We need a mount that holds the left side of a small video camera and keeps motor vibration, about 500 Hz, out of the picture.

It sits in a window of a 2.5 mm upright plate. From the window's centre, x to the rear and y up, the corners are (−12.5, −6), (5.4, −6), (12.5, 6) and (−5.4, 6), with radii of 2.3, 7, 2.3 and 7 mm. The camera's flank is 1.75 mm inside the plate's inner face.

Two M2 × 8 screws, 6 mm apart, go from outside into the camera, whose threads are 4.4 mm deep. The lower one sits at (−2.2, −2.1). The camera tilts about it from 10 to 45 degrees up, which puts the upper screw 80 to 45 degrees above the rearward direction. It should also set back by nearly 5 mm.

The camera weighs 8.3 g and pulls with up to 0.9 N. Yearly need: 2,000.

Soft material should do both jobs: keep the vibration out, and grip when the screws squeeze it. I chose silicone rubber of 30 Shore A, about 1.1 MPa.

A mount isolates only above 1.41 times its resonance, so the camera must resonate below 500/1.41 = 354 Hz. With 8.3 g that allows 41 N/mm for the left and right mounts together. Solid as they are, in TPU of about 20 MPa, they would come to roughly 300 N/mm. That would be 960 Hz, and 500 Hz would reach the camera about 1.4 times as strong.

The silicone gives roughly 17 N/mm and 225 Hz, and lets about a quarter through. That takes both mounts, so I'm asking the right one's designer for the same silicone: in TPU it alone would add 150 N/mm and keep the camera near 700 Hz. Silicone grips less than TPU: squeezed by 0.5 mm under the heads, the four screws hold roughly 1.5 N by friction, against 0.9 N. A cast sample must prove picture and grip before the mould is made, and the picture also near 13,500 rpm: there the motors shake the camera at its 225 Hz resonance, and the mount makes it worse.

At 2,000 a year a small mould pays, and every feature here runs in one direction, so the mould needs no slides.

A plug fills the window, 0.05 mm oversize a side, so a thumb can push it in; a 0.4 mm chamfer leads it. A flange 1.75 mm thick and 1 mm wider all round lies between plate and camera, and can't pass through the window.

The plug ends flush with the plate. The screws cross 1.75 + 2.5 = 4.25 mm of soft material and enter the camera by 3.75 mm. Squeezing the silicone by 0.5 mm takes them to 4.25 mm, only 0.15 mm short of the thread's end. Screws 0.29 mm over length, which their tolerance allows, reach that end after 0.36 mm of squeeze, and the grip is then roughly 1.1 N.

The slots are 2.2 mm wide. One arc of 6 mm radius gives the tilt and stops it at both ends. Two more run rearward for the set-back. There is also a 1.3 mm eye toward the front.

CAD program (build123d, mm):

```python
"""Camera insert left, in silicone rubber of 30 Shore A. Its flange lies between camera and side plate, its plug fills the side plate's window."""

from build123d import *

PLATE_T = 2.5  # the upright side plate
CAGE_W = 23.5  # between the side plates
CAGE_IN = CAGE_W / 2
INSERT_AT = (-63, 14.1)  # the window's centre, which is the part's origin; this and PIVOT count from a point outside the part
INSERT_WINDOW = [(-12.5, -6, 2.3), (5.4, -6, 7), (12.5, 6, 2.3), (-5.4, 6, 7)]
INSERT_FLANGE = 1
INSERT_SQUEEZE = 0.05  # a side: a thumb pushes the soft plug in, and flange and camera trap it
INSERT_LEAD = 0.4
INSERT_SLOT_W = 2.2
INSERT_LOWER_SLOT = [(0, 0), (2.3, -0.7), (4.7, -1)]  # from the pivot: the camera can also be set further back
INSERT_UPPER_SLOT = [(3, 5.2), (5.9, 4.8), (8.6, 3.5)]
INSERT_EYE, INSERT_EYE_D = (-8.3, -3.6), 1.3
PIVOT = (-65.2, 12)  # the lower camera screws
TILT_MIN = 10
TILT_MAX = 45
CAMERA_W = 20
CAMERA_SCREW_PITCH = 6


def outline(corners):
    """A face through corners (x, y, radius)."""
    area = sum(a[0] * b[1] - b[0] * a[1] for a, b in zip(corners, corners[1:] + corners[:1]))
    with BuildSketch() as face:
        Polygon(*[c[:2] for c in (corners if area > 0 else corners[::-1])], align=None)
        for x, y, radius in corners:
            if radius:
                fillet(face.vertices().sort_by_distance((x, y, 0))[0], radius)
    return face.sketch


flange_t = CAGE_IN - CAMERA_W / 2
with BuildPart() as insert:
    with BuildSketch():
        add(outline(INSERT_WINDOW))
        offset(amount=INSERT_FLANGE)
    extrude(amount=flange_t)
    with BuildSketch(Plane.XY.offset(flange_t)):
        add(outline(INSERT_WINDOW))
        offset(amount=INSERT_SQUEEZE)
    extrude(amount=PLATE_T)
    chamfer(insert.edges().group_by(Axis.Z)[-1], INSERT_LEAD)
    with BuildSketch():
        with Locations((PIVOT[0] - INSERT_AT[0], PIVOT[1] - INSERT_AT[1])):
            SlotArc(Edge.make_circle(CAMERA_SCREW_PITCH, start_angle=90 - TILT_MAX, end_angle=90 - TILT_MIN), INSERT_SLOT_W)
            for slot in (INSERT_UPPER_SLOT, INSERT_LOWER_SLOT):
                SlotArc(Edge.make_three_point_arc(*slot), INSERT_SLOT_W)
        with Locations(INSERT_EYE):
            Circle(INSERT_EYE_D / 2)
    extrude(amount=flange_t + PLATE_T, mode=Mode.SUBTRACT)

result = insert.part
```
